Design the pivot pin that joins a spring balancer's rod to a robot's lower arm. Depths are in mm from the outer face of the arm's outer ear.

- Ears: 40 bore, from 0 to 27 and from 79 to 107. The outer face is machined flat 80 across, with four M6 threads on a 60 circle, at 45° to the arm's rearward direction.
- Rod eye: between the ears, with a bronze bush of 40 bore from 33 to 73. The bush has rings of 4 mm grease holes, one of them at 48.
- Load: from the rod, 13 kN at its least, with the arm upright, and up to 28 kN at full reach. Measured from the arm's rearward direction, its pull on the pin swings about 100° downward and 78° upward.
- Motion: slow rocking, all day, in grinding dust. Seals run on the pin at both ends of the bush.
- It must be greased and drawn from outside.
- Quantity: 4,000 a year.

The pin bridges two ears and is loaded in the middle. With supports 79.5 mm apart, the bending moment is 28,000 x (79.5 - 20) / 4 = 417 N m, which gives 66 MPa in a 40 mm pin. Wear decides the rest. The bush sees 28,000 / (40 x 40) = 17.5 MPa, so the journal is induction-hardened and ground. 42CrMo4 takes that and keeps a tough core. Turning makes the round shape; the screw holes and grease ways are drilled.

The shank is 39.96 mm, so it slides in and out by hand once the load is off it, and 106 mm long, so it ends 1 mm short of the inner ear's far side. The springs never pull with less than 13 kN, so a press must hold the rod before the pin is drawn; without it the rod snaps back. If the pin sticks, a puller screws into the nipple's M6 thread. A flange 76 mm across and 8 thick takes four M6 screws, which stop the pin from turning in the ears.

A nipple in the flange feeds a 5 mm bore along the axis. A 3 mm hole leads from it to the bush at 48 mm depth. It opens rearward, at least about 80° from where the bush presses hardest. But the flange fits four ways round, and in the other three the hole comes under the load or close to it. Once the pin is in, the hole can't be seen, so the flange's outer face has a drilled dot, 2 mm across and 4 mm in from the rim, on the hole's side. The fitter sets it toward the arm's rear.

The part in CadQuery (millimetres):

```python
"""Crank pin, along z. The outer ear's face is at z = 240, and depth runs from it toward -z; -x is the arm's rearward direction."""

import math
import cadquery as cq

LEAD_IN = 0.5
SLIP = 0.04
CLEAR = {6: 6.6}
NIPPLE_D = 6
BALANCER_Y = 187
PIVOT_D = 40
BUSH_HOLES = (4, 8, 10)
EAR_FACE = 240

START, TOP = 134, EAR_FACE + 8
PIN_R, HEAD_R = (PIVOT_D - SLIP) / 2, 76 / 2
WAY_R, WAY_END = 5 / 2, TOP - 57.5
DRILL_TIP = math.tan(math.radians(20))  # the tip's height over its radius

# The pin and its head, with the grease nipple's thread and the grease way along the middle
piece = (
    cq.Workplane("XZ")
    .polyline([
        (0, START),
        (PIN_R - LEAD_IN, START),
        (PIN_R, START + LEAD_IN),
        (PIN_R, EAR_FACE),
        (HEAD_R - LEAD_IN, EAR_FACE),
        (HEAD_R, EAR_FACE + LEAD_IN),
        (HEAD_R, TOP - LEAD_IN),
        (HEAD_R - LEAD_IN, TOP),
        (NIPPLE_D / 2, TOP),
        (NIPPLE_D / 2, TOP - 8),
        (WAY_R, TOP - 8),
        (WAY_R, WAY_END),
        (0, WAY_END - WAY_R * DRILL_TIP),
    ])
    .close()
    .revolve(360, (0, 0), (0, 1))
)

# pin screws
piece = (
    piece.faces(">Z")
    .workplane(origin=(0, 0, TOP))
    .polarArray(60 / 2, 45, 360, 4)
    .hole(CLEAR[6])
)

# grease way
grease_way = (
    cq.Workplane("YZ", origin=(-PIVOT_D / 2, 0, BALANCER_Y + BUSH_HOLES[2] / 2))
    .circle(3 / 2)
    .extrude(18.5)
)
piece = piece.cut(grease_way)  # it opens on the unloaded side

# rearward mark
mark = (
    cq.Workplane("XZ", origin=(-34, 0, TOP))
    .polyline([(0, 0), (1, 0), (1, -1), (0, -1 - DRILL_TIP)])
    .close()
    .revolve(360, (0, 0), (0, 1))
)
piece = piece.cut(mark)  # a dot on the side where the grease way opens

result = piece
```
